A removable cover is needed for the rear half of a transfer cart's side. Lengths run rearward from the cart's mid-length, heights from the floor.

- It hangs on posts with M6 threads at heights of 72 and 300 mm at 13 and 1,300 mm, at 300 mm only at 737 and 1,003 mm, and at 72 mm only at 630 mm.
- The frame's underside is at 322 mm. Floor fittings 25 mm high pass below.
- At mid-length it meets the front cover in the same plane. At 1,320 mm it meets a 3 mm corner cover that turns off by 45 degrees.
- Behind it, at 870 mm and 268 mm up, is a lifting eye of 45 mm bore. A shackle must go in by hand with the cover on.
- Behind it, at 550 mm and 150 mm up, is the axle of a drive wheel. A fixed bearing housing stands between wheel and cover.
- Knocks from boots and trolleys, oily dust.
- Two per cart, one on each side: 120 a year.

The cover only keeps feet and dirt out, so it is a flat 3 mm sheet, laser cut and powder coated. It runs from 50 to 321 mm above the floor, which clears the fittings and leaves 1 mm under the frame.

Seven 6.6 mm holes match the posts. The front edge stops 0.5 mm short of mid-length. At the corner I take off 1.5 mm, because two 3 mm sheets at 45 degrees would otherwise collide at their inner edges.

The shackle gets a window 200 mm wide and 103 mm deep, centred on the eye. It is open at the top, since only a thin strip would remain there, and its lower corners have a 30 mm radius. A group of cut openings, 210 mm wide, sits at 550 mm.

With plain holes and no bends, the same sheet fits either side of the cart.

The part in FreeCAD (millimetres):

```python
"""Rear side skirt."""

import math

import FreeCAD as App
import Part
from FreeCAD import Vector

LENGTH = 3000
HEIGHT = 490
CORNER = 180
DECK_T = 8
CHANNEL_H = 160
FRAME_TOP = HEIGHT - DECK_T
FRAME_LOW = FRAME_TOP - CHANNEL_H
SIDE_FACE = LENGTH - 2 * CORNER
CLEARANCE, SKIRT_T, SKIRT_TOP, SKIRT_GAP = 50, 3, 321, 0.5
SKIRT_TRIM = 1.5  # taken off the rear edge only, so that it clears the corner cover's inner edge
POST_H = FRAME_LOW - CLEARANCE
POST_MID = CLEARANCE + POST_H / 2
SCREW_RISE = 114
SCREW_ZS = SCREW_LOW, SCREW_HIGH = POST_MID - SCREW_RISE, POST_MID + SCREW_RISE
EDGE_SCREW = 20
SEAM_SCREW = 13
WINDOW_SCREW = 133
WHEEL_SCREW = 630
WINDOW_YS, WINDOW_W, WINDOW_H, WINDOW_R = (-495, 870), 200, 103, 30
VENT_Z, VENT_W, VENT_TOP, VENT_SHOULDER, VENT_R, VENT_SLIT, VENT_BRIDGE = 186, 210, 58, 25, 92, 3, 8  # openings over the wheels
VENT_EYE = 42
VENT_ARC = 62
VENT_ARC_W = 9
VENT_SWEEP = 82
VENT_NOTCH = (54, 22)
DRIVE_Y = 550
CLEAR = {3: 3.4, 4: 4.5, 5: 5.5, 6: 6.6, 8: 9, 10: 11, 12: 13.5, 16: 17.5}
SIDES = (1, -1)
Y = Vector(0, 1, 0)


def pierced(d, depth, *spots):
    """Holes along +y through a wall whose face is y = 0, at (x, z)."""
    return [Part.makeCylinder(d / 2, depth, Vector(x, 0, z), Y) for x, z in spots]


def both_rows(*xs):
    return [(x, z) for x in xs for z in SCREW_ZS]


REAR_SIDE_SCREWS = [*both_rows(SIDE_FACE / 2 - EDGE_SCREW, SEAM_SCREW), *[(WINDOW_YS[1] + side * WINDOW_SCREW, SCREW_HIGH) for side in SIDES], (WHEEL_SCREW, SCREW_LOW)]


def polar(r, angle):
    """A point in the XZ plane."""
    a = math.radians(angle)
    return Vector(r * math.cos(a), 0, r * math.sin(a))


def curved_slot(start, end):
    """A slot with round ends along an arc about the origin."""
    inner, outer, mid = VENT_ARC - VENT_ARC_W / 2, VENT_ARC + VENT_ARC_W / 2, (start + end) / 2
    start_tip = polar(VENT_ARC, start) + polar(VENT_ARC_W / 2, start - 90)
    end_tip = polar(VENT_ARC, end) + polar(VENT_ARC_W / 2, end + 90)
    arcs = [
        Part.Arc(polar(outer, start), polar(outer, mid), polar(outer, end)),
        Part.Arc(polar(outer, end), end_tip, polar(inner, end)),
        Part.Arc(polar(inner, end), polar(inner, mid), polar(inner, start)),
        Part.Arc(polar(inner, start), start_tip, polar(outer, start)),
    ]
    return Part.Face(Part.Wire([arc.toShape() for arc in arcs])).extrude(Y * SKIRT_T)


def wheel_vent():
    """A round eye, two curved slots and a notch inside a slit border, which four bridges interrupt."""
    borders = []
    for inset in (0, VENT_SLIT):
        half, r, top, shoulder = VENT_W / 2 - inset, VENT_R - inset, VENT_TOP - inset, VENT_SHOULDER + inset
        corners = [(-r, 0), (-r, shoulder), (-half, shoulder), (-half, top), (half, top), (half, shoulder), (r, shoulder), (r, 0)]
        lines = Part.makePolygon([Vector(x, 0, z) for x, z in corners])
        arc = Part.Arc(Vector(r, 0, 0), Vector(0, 0, -r), Vector(-r, 0, 0)).toShape()
        borders.append(Part.Face(Part.Wire(lines.Edges + [arc])).extrude(Y * SKIRT_T))
    slit = borders[0].cut(borders[1])
    for x, z in [(side * VENT_R, VENT_SHOULDER / 2) for side in SIDES] + [(side * VENT_NOTCH[0] / 2, -VENT_R) for side in SIDES]:
        slit = slit.cut(Part.makeBox(VENT_BRIDGE, SKIRT_T, 2 * VENT_BRIDGE, Vector(x - VENT_BRIDGE / 2, 0, z - VENT_BRIDGE)))
    notch = Part.makeBox(VENT_NOTCH[0], SKIRT_T, VENT_NOTCH[1], Vector(-VENT_NOTCH[0] / 2, 0, VENT_TOP - VENT_NOTCH[1]))
    eye = Part.makeCylinder(VENT_EYE / 2, SKIRT_T, Vector(0, 0, 0), Y)
    slots = [curved_slot(start, start + VENT_SWEEP) for start in (180, 360 - VENT_SWEEP)]
    return slit.multiFuse([notch, eye, *slots]).removeSplitter()


start = SKIRT_GAP
end = SIDE_FACE / 2 - SKIRT_TRIM
window = WINDOW_YS[1]
wheel = DRIVE_Y
screws = REAR_SIDE_SCREWS

left, low = window - WINDOW_W / 2, SKIRT_TOP - WINDOW_H
skirt = Part.makeBox(end - start, SKIRT_T, SKIRT_TOP - CLEARANCE, Vector(start, 0, CLEARANCE))

opening = Part.makeBox(WINDOW_W, SKIRT_T, WINDOW_H, Vector(left, 0, low))
low_corners = [e for e in opening.Edges if abs(e.CenterOfMass.z - low) < 0.01 and abs(e.CenterOfMass.y - SKIRT_T / 2) < 0.01]
skirt = skirt.cut(opening.makeFillet(WINDOW_R, low_corners))

skirt = skirt.cut(wheel_vent().translated(Vector(wheel, 0, VENT_Z)))
for hole in pierced(CLEAR[6], SKIRT_T, *screws):
    skirt = skirt.cut(hole)

result = skirt.removeSplitter()
Part.show(result)
```
